Background: the front of a small quadcopter's cover has to be tied down to the base plate, and this piece does it. It also takes knocks from in front and below.

Datum: middle of the plate's top face, nose toward -y, z up, in mm.
- The plate lies below z 0 and ends at y -33.4.
- Two M2 screws come up through it at (±8.5, -30.5) and end at z 4.0.
- The cover's foot is a U-shaped polycarbonate wall, 1.2 thick, with its lower edge at z 2.5. Its front is an arc of radius 55 with its foremost point at y -39.15; its sides, at x ±11.15, run back to y -33.3. Two keys, 1.3 wide and 0.3 proud, stand on the front at x ±4.1. It must sit without play.
- 50 N up under the front edge puts up to 100 N on each screw, besides 75 N from tightening.
- The cover comes off with this piece attached, and no fastener may drop out.
- Wet grass, sun; 6,000 a year.

Everything that mates from above opens upward, so a plain two-part mould makes the piece. Polycarbonate matches the cover and bonds to it with epoxy.

The foot stands in a blind groove, 0.1 mm wider than the wall on each side for the glue. The groove is 3.1 mm deep at the front, and its floor ties the front wall to the rest. The inner wall is lower and has a ramp that leads the foot in.

Each screw meets an M2 nut on a seat 2 mm up, so its end passes the 1.6 mm nut by 0.4 mm. The pocket is 4.1 mm across, with six crush ribs at 3.75 mm that hold the nut when the piece is off. The smallest bearing face that ISO 4032 allows, 3.1 mm across, leaves 3 mm² round the 2.4 mm hole. Pull and tightening together put at most (100 + 75) / 3 = 58 MPa on the seat; polycarbonate stands about 80 MPa in compression.

The top falls from 5.6 mm in front to 3.7 mm at the nuts. Small pockets underneath keep the walls even. The front edge also has three notches.

The part in CadQuery (millimetres):

```python
"""Bumper."""

from math import atan, cos, degrees, radians, sqrt, tan
import cadquery as cq

SIDES = (1, -1)
DRAFT, SLOT_DRAFT, NOTCH_DRAFT = 1, 0.6, 4  # degrees: moulded walls, walls that fit, the bumper's notches
NUT_AF = 4
CLEAR_D = 2.4  # ISO 273 medium, under the nuts
FIX_X = 8.5
NUT_Y = -30.5
WALL = 1.2
EDGE_R = 0.5
SPINE = [(-39.2, 0), (-39.05, 5.6), (-38.1, 11.5), (-36.3, 17.5), (-33.4, 22.7), (-29.5, 25.8), (-24, 27.6), (-15, 28.4), (0, 28.8), (17, 28.5), (36, 27.5)]  # y, z of the skin's middle line
CROWN_R = 55  # across nose and roof
PLAN_Z = 28  # the height at which the next sizes hold
POD_X = 10.7  # half width of the cover (the pod) over its sides (the cheeks)
CHEEK_Y = -33.3
FOOT_Z, BOND = 2.5, 0.1  # the groove's floor, and the bond line on every side of the foot
KEY_X = 4.1
KEY_H = 0.3
KEYWAY_W = 1.8
BUMPER_Y, BUMPER_X, BUMPER_H = -40.7, 12.35, 5.6
BUMPER_CORNER_R, BUMPER_EDGE_R = 1, 0.3
TAPER_Y = -34.3  # the sides draw in to the nut bosses from here
BOSS_AF = 6.35
BOSS_H = 3.7
POCKET_AF, POCKET_R, POCKET_LEAD, LEAD_ANGLE, NUT_SEAT_Z = NUT_AF + 0.1, 0.25, 0.2, 20, 2
CRUSH_AF, CRUSH_R, CRUSH_H, CRUSH_LEAD = 3.75, 0.25, 0.5, 0.5
SWEEP = [(-36.5, BUMPER_H, 8), (-31.5, BOSS_H, 4)]  # the top sweeps down to the nut bosses
BACK_T, BACK_H, BACK_R = 1.3, 4.8, 0.6  # the groove's inner wall, lower than the rim
BACK_LEAD, BACK_LEAD_H = 0.4, 0.6  # the ramp on it that leads the foot in
CORING_X, CORING_Y, CORING_W, CORING_L, CORING_Z = 7.6, -35, 2.1, 2.2, 3.4  # pockets in the underside keep the walls even
SEAT_Y, SKID_Z = -32.6, 1.1  # ahead of the screws the underside rises
NOTCH_PITCH, NOTCH_W, NOTCH_Z, NOTCH_R = 7.8, 1.7, 2.4, 0.25
NOTCH_SLOPE = 40  # degrees; the notches run out in the underside, and leave the groove's floor whole
NOTCH_XS = (-NOTCH_PITCH, 0, NOTCH_PITCH)
NUT_POINTS = [(side * FIX_X, NUT_Y) for side in SIDES]
SLOPE = tan(radians(DRAFT))


def sag(x):
    """How far the crowned face has fallen at x."""
    return x * x / (2 * CROWN_R)


def half_width(z):
    """The outer face of a cheek at height z."""
    return POD_X + (PLAN_Z - z) * SLOPE


def nose_y(z):
    """The middle of the nose's outer face at height z."""
    points = [cq.Vector(0, y, height) for y, height in SPINE]
    spine = cq.Edge.makeSpline(points, tangents=[cq.Vector(0, SLOPE, 1), points[-1] - points[-2]])
    low, high = 0.0, 1.0
    for _ in range(40):
        middle = (low + high) / 2
        if spine.positionAt(middle).z < z:
            low = middle
        else:
            high = middle
    return spine.positionAt(low).y


def crowned(apex_y, half, rear_y, radius, inset=0):
    """A plan that is closed in front by the nose's arc, with rounded front corners; inset moves its whole outline inward."""
    crown = CROWN_R + sag(half) / 2
    x, rear = half - inset, rear_y - inset
    corner_y = apex_y + crown - sqrt((crown - inset) ** 2 - x**2)
    outline = (
        cq.Workplane()
        .moveTo(-x, corner_y)
        .threePointArc((0, apex_y + inset), (x, corner_y))
        .lineTo(x, rear)
        .lineTo(-x, rear)
        .close()
    )
    return cq.Sketch().face(outline.val()).vertices("<Y").fillet(radius - inset)


def bumper_plan():
    half, corner = BOSS_AF / 2, BOSS_AF / 2 * tan(radians(30))
    back_y, inner_x = nose_y(BACK_H) + WALL + BOND + BACK_T, FIX_X - half
    boss = [(BUMPER_X, TAPER_Y), (FIX_X + half, NUT_Y + corner), (FIX_X, NUT_Y + 2 * corner), (inner_x, NUT_Y + corner)]
    front_y, back_end_y = BUMPER_Y + sag(BUMPER_X), back_y + sag(inner_x)
    outline = (
        cq.Workplane()
        .moveTo(-BUMPER_X, front_y)
        .threePointArc((0, BUMPER_Y), (BUMPER_X, front_y))
        .polyline([*boss, (inner_x, back_end_y)], includeCurrent=True)
        .threePointArc((0, back_y), (-inner_x, back_end_y))
        .polyline([(-x, y) for x, y in reversed(boss)], includeCurrent=True)
        .close()
    )
    return cq.Sketch().face(outline.val()).vertices().fillet(BUMPER_CORNER_R)


def under_bumper(reach):
    """All that lies under the bumper, out to reach."""
    front, rear = BUMPER_Y - reach, NUT_Y + reach
    rise = SKID_Z * (SEAT_Y - front) / (SEAT_Y - BUMPER_Y)
    return (
        cq.Workplane("YZ")
        .polyline([(rear, 0), (SEAT_Y, 0), (front, rise), (front, -reach), (rear, -reach)])
        .close()
        .extrude(2 * BUMPER_X, both=True)
    )


def above_bumper():
    """All that lies over the bumper's swept top."""
    above = (
        cq.Workplane("YZ")
        .polyline([(BUMPER_Y - 1, BUMPER_H), *[(y, z) for y, z, _ in SWEEP], (0, BOSS_H), (0, 2 * BUMPER_H), (BUMPER_Y - 1, 2 * BUMPER_H)])
        .close()
        .extrude(2 * BUMPER_X, both=True)
    )
    for y, z, radius in SWEEP:
        above = above.edges(cq.selectors.NearestToPointSelector((0, y, z))).fillet(radius)
    return above


def foot_groove():
    """The blind groove for the pod's nose wall, cheeks and keys. Its floor ties the front wall to the rest of the bumper."""
    nose, half, depth = nose_y(FOOT_Z), half_width(FOOT_Z), BUMPER_H + 1 - FOOT_Z
    lean = tan(radians(SLOT_DRAFT))
    flare = depth * lean

    # the room and the keyways are drawn at their wide upper end
    mouth = cq.Workplane(origin=(0, 0, FOOT_Z + depth))
    outer = crowned(nose - BOND, half + BOND, CHEEK_Y + BOND, EDGE_R, -flare)
    room = mouth.placeSketch(outer).extrude(-depth, taper=SLOT_DRAFT)
    keyways = (
        cq.Workplane(origin=(0, 0, FOOT_Z + depth))
        .pushPoints([(side * KEY_X, nose + sag(KEY_X)) for side in SIDES])
        .rect(KEYWAY_W + 2 * flare, 2 * (KEY_H + BOND) + 2 * flare)
        .extrude(-depth, taper=SLOT_DRAFT)
    )

    # the inner wall, with its ramp on top
    inner = (nose + WALL + BOND, half - WALL - BOND, NUT_Y, BACK_R)
    ramp_z = BACK_H - BACK_LEAD_H
    back = cq.Workplane(origin=(0, 0, FOOT_Z)).placeSketch(crowned(*inner)).extrude(ramp_z - FOOT_Z, taper=SLOT_DRAFT)
    ramp = (
        cq.Workplane(origin=(0, 0, ramp_z))
        .placeSketch(crowned(*inner, (ramp_z - FOOT_Z) * lean))
        .extrude(BACK_LEAD_H, taper=degrees(atan(BACK_LEAD / BACK_LEAD_H + lean)))
    )
    return room.cut(back.union(ramp)).union(keyways)


def notches():
    """The three notches in the front's lower edge; their roofs slope down to the rear."""
    fall, lean = tan(radians(NOTCH_SLOPE)), tan(radians(NOTCH_DRAFT))
    sections = []
    for y in (-1, NOTCH_Z / fall):
        top, foot = NOTCH_Z - y * fall, NOTCH_W / 2 + (NOTCH_Z + 1) * lean
        half = foot - (top + 1) * lean
        section = (
            cq.Sketch()
            .polygon([(foot, -1), (half, top), (-half, top), (-foot, -1), (foot, -1)])
            .vertices(">Y")
            .fillet(NOTCH_R)
        )
        sections.append(section.moved(cq.Location(cq.Vector(0, 0, -y))))
    notch = cq.Workplane("XZ").placeSketch(*sections).loft(ruled=True)
    row = cq.Workplane()
    for x in NOTCH_XS:
        row = row.add(notch.translate((x, BUMPER_Y + sag(x), 0)))
    return row


def nut_pocket():
    """The room for a nut, about the middle of its seat, with a lead-in and six half-round crush ribs.

    The ribs are drawn as moulded; the nut rides down their pointed tops and flattens them."""
    plan = cq.Sketch().regularPolygon(POCKET_AF / 2 / cos(radians(30)), 6).vertices().fillet(POCKET_R)
    depth, mouth = BACK_H - NUT_SEAT_Z, BOSS_H - POCKET_LEAD - NUT_SEAT_Z
    room = cq.Workplane().placeSketch(plan).extrude(depth, taper=-DRAFT)
    lead = cq.Workplane(origin=(0, 0, mouth)).placeSketch(plan).extrude(depth - mouth, taper=-LEAD_ANGLE)
    rib = (
        cq.Workplane("XZ")
        .polyline([(0, 0), (CRUSH_R, 0), (CRUSH_R, CRUSH_H), (0, CRUSH_H + CRUSH_LEAD)])
        .close()
        .revolve(360, (0, 0), (0, 1))
        .val()
    )
    ribs = cq.Workplane().polarArray(CRUSH_AF / 2 + CRUSH_R, 0, 360, 6).eachpoint(lambda loc: rib.moved(loc))
    return room.union(lead).cut(ribs)


def make_bumper():
    bumper = cq.Workplane().placeSketch(bumper_plan()).extrude(BUMPER_H + 1, taper=DRAFT).cut(above_bumper())
    # the rim: all upper edges but the level lines across the swept top
    bumper = bumper.edges("not |X").filter(lambda edge: edge.BoundingBox().zmin > NUT_SEAT_Z).fillet(BUMPER_EDGE_R)
    bumper = bumper.cut(under_bumper(BUMPER_X)).cut(foot_groove()).cut(notches())

    coring_plan = cq.Sketch().rect(CORING_W, CORING_L).vertices().fillet(EDGE_R)
    coring = cq.Workplane().placeSketch(coring_plan).extrude(CORING_Z, taper=DRAFT)
    for side in SIDES:
        bumper = bumper.cut(coring.translate((side * CORING_X, CORING_Y, 0)))

    pocket = nut_pocket()
    for x, y in NUT_POINTS:
        bumper = bumper.cut(pocket.translate((x, y, NUT_SEAT_Z)))
    holes = cq.Workplane(origin=(0, 0, -1)).pushPoints(NUT_POINTS).circle(CLEAR_D / 2).extrude(BUMPER_H + 2)
    return bumper.cut(holes)


result = make_bumper()
```
